Each side of a grinder's cast base has an opening, 316 mm wide and 280 mm high with 30 mm corners, through which a fitter reaches a small lift motor. The cover closes it, lets the motor's warm air out and keeps falling grit from dropping in. Measured from the opening's centre, tapped M6 holes lie at 176 mm to each side and 159 mm up and down, and the flat face round them extends 220 mm sideways and 290 mm up and down; 400 covers are needed a year.

Nothing loads this cover but hands and screws, so 1.5 mm DC01 sheet is enough, cut to outline and powder coated. At 400 a year the louvres can be formed one by one with a common tool; a press die for the whole cover would not pay.

The sheet is 396 x 356 mm and overlaps the opening by 40 mm at the sides and 38 mm above and below, which leaves room for the four screws. Its corners are rounded to 6 mm.

Two columns of nine louvres, each 115 mm long, open downwards, so grit that falls on them slides off. They stay inside the opening, where air can pass, and are centred 32 mm above the middle, as warm air gathers high up. The formed ribs also stiffen the thin sheet.

CAD program (FreeCAD, mm):

```python
"""Side cover, drawn lying flat: the origin is at the opening's centre, on the base's face; y is up on the machine, z points out of the base."""

import FreeCAD as App
import Part
from FreeCAD import Vector

RIGHT = Vector(1, 0, 0)
BACK = Vector(0, 1, 0)
SIDES = (-1, 1)
CLEARANCE = {4: 4.5, 5: 5.5, 6: 6.6, 8: 9, 10: 11, 12: 13.5}

COVER_SIZE = (396, 356)
COVER_SHEET = 1.5
COVER_CORNER = 6
COVER_SCREWS = [(a * 176, b * 159) for a in SIDES for b in SIDES]
LOUVRE, LOUVRE_PITCH, LOUVRE_ROWS, LOUVRE_COLUMNS, LOUVRE_RISE = (115, 10, 5), 12.5, 9, 190, 32


def prism(corners, way):
    """A closed outline drawn out along way."""
    return Part.Face(Part.makePolygon(corners + corners[:1])).extrude(way)


long, wide, high = LOUVRE
hood = prism(
    [Vector(-long / 2, y, z) for y, z in [(-wide / 2, 0), (wide / 2, 0), (-wide / 2, high)]],
    RIGHT * long,
)
hood = hood.common(prism(
    [Vector(x, -wide, z) for x, z in [(-long / 2, 0), (long / 2, 0), (long / 2 - high, high), (high - long / 2, high)]],
    BACK * (2 * wide),
))

cover = Part.makeBox(COVER_SIZE[0], COVER_SIZE[1], COVER_SHEET, Vector(-COVER_SIZE[0] / 2, -COVER_SIZE[1] / 2, 0))
upright = [e for e in cover.Edges if e.BoundBox.ZLength > COVER_SHEET / 2]
cover = cover.makeFillet(COVER_CORNER, upright)

louvres = [
    Vector(side * LOUVRE_COLUMNS / 2, LOUVRE_RISE + (row - (LOUVRE_ROWS - 1) / 2) * LOUVRE_PITCH, 0)
    for side in SIDES
    for row in range(LOUVRE_ROWS)
]
cover = cover.multiFuse([hood.translated(p + Vector(0, 0, COVER_SHEET)) for p in louvres]).removeSplitter()
cover = cover.cut([hood.translated(p) for p in louvres])

# Clearance holes under the heads
cover = cover.cut([Part.makeCylinder(CLEARANCE[6] / 2, COVER_SHEET, Vector(x, y, 0)) for x, y in COVER_SCREWS])

result = cover.removeSplitter()
Part.show(result)
```
